Under the heel of each powered foot unit, a carriage rolls along a track while the unit rocks on it by up to 18° each way. The part wanted is the axle between them.

- The foot unit's two side plates are 170 mm apart inside. Each has a blind 15 mm bore, 4 mm deep, in its inner face, with a 9 mm hole on through the plate.
- The carriage has two plain bushes, 15 mm bore, between 42 and 51 mm either side of the middle.
- Loose spacers with a 15.2 mm bore fill the gaps.

The axle must not turn in the side plates and should help hold them together. Worst load is a 181 kg patient on one foot: 1,776 N, shared by the bushes. It cycles 20 times a minute and gets no regular oiling. Make 80 a year.

The axle carries load between bushes and side plates, so its bending sets the material. The force acts about 46 mm from the middle and the seats react at 87 mm: 888 N × 41 mm = 36 N m. On a 14.94 mm diameter that is 111 MPa, which stainless 303 carries. It also turns easily and won't rust in bushes that nobody oils.

It is one plain diameter, turned to 14.94 mm: 0.06 mm of play lets the bushes rock and the spacers slide on. No shoulders are needed because the length, 178 mm, reaches from the floor of one blind bore to the other.

Both ends have M8 threads 18 mm deep. Screws through the side plates pull these hard against the end faces, which stops the axle turning and sets the plates' spacing. The threads end outside the most heavily bent length. Half-millimetre chamfers lead it into its seats.

CAD program (OpenSCAD, mm):

```openscad
// Pivot shaft. It lies along z with one end at z = 0, so the middle between the side plates is at z = 89.

$fn = 96;

PIVOT_D = 15;
PIVOT_PLAY = 0.06;
PIVOT_TAP = 18;
PIVOT_SEAT = 4;
UNIT_W = 170;
eps = 0.01;

// A round spacer, tapped at both ends.
module post(d, length, thread, depth) {
    difference() {
        rotate_extrude()
            polygon([
                [0, 0], [d / 2 - 0.5, 0], [d / 2, 0.5],
                [d / 2, length - 0.5], [d / 2 - 0.5, length], [0, length]
            ]);
        translate([0, 0, length - depth])
            cylinder(d = thread, h = depth + eps);
        translate([0, 0, -eps])
            cylinder(d = thread, h = depth + eps);
    }
}

post(PIVOT_D - PIVOT_PLAY, UNIT_W + 2 * PIVOT_SEAT, 8, PIVOT_TAP);
```
